At the front of a finder scope, this part holds the objective lens, sets the focus and shades the glass. Take the front face of the lock ring behind it as zero; the part screws up against that ring, which is 60 mm across.

The scope's tube has an M54 x 1 outside thread and ends at 17 mm. The lens is 50 mm across and 10 mm thick at its edge, with a flat back and a front that bulges 3 mm. Its back must sit at 30 mm, and it needs 46 mm of clear opening. Focusing moves the part up to 3 mm either way along the thread. Even then it must stay behind the telescope's front rim, at 57 mm. The lens mustn't be squeezed in the cold. Dew and bare hands are normal. Quantity: 3,000 a year.

The lens must stay square to the thread, so both are cut in one turned piece of 6061-T6, 60 mm across to match the lock ring.

From the back, the M54 x 1 thread is 25 mm long, followed by a relief. The tube fills 17 mm of that, and 14 to 20 mm over the focus range. Next comes a ledge with a 47 mm opening, whose front face at 30 mm seats the lens's flat back. The pocket is 50.1 mm wide, which is close enough to centre the glass and still leaves it free when the metal shrinks. The lens is bonded in, so no ring presses on it.

In front the bore opens to 56 mm and leaves a 2 mm wall. The total length is 50 mm, which reaches 53 mm at full focus, inside the limit. The hood is then only 10 mm past the lens's edge. It guards against fingers, but gives modest protection from dew. Black anodising cuts glare.

The part in CadQuery (millimetres):

```python
"""Dew cap."""

import cadquery as cq

FINDER_D = 54
DEW_L = 50
DEW_D = 60
OBJECTIVE_IN = 30


def lathed(*outline):
    """A round body from corners: (diameter, z)."""
    return (
        cq.Workplane("XZ")
        .polyline([(d / 2, z) for d, z in outline])
        .close()
        .revolve(360, (0, 0, 0), (0, 1, 0))
    )


seat = OBJECTIVE_IN

result = lathed(
    (FINDER_D, 0),
    (DEW_D - 1, 0),
    (DEW_D, 0.5),
    (DEW_D, DEW_L - 0.5),
    (DEW_D - 1, DEW_L),
    (56, DEW_L),
    (56, seat + 11),
    (50.1, seat + 11),
    (50.1, seat),
    (47, seat),
    (47, seat - 3),
    (FINDER_D + 0.4, seat - 3),
    (FINDER_D + 0.4, seat - 5),
    (FINDER_D, seat - 5),
)
```
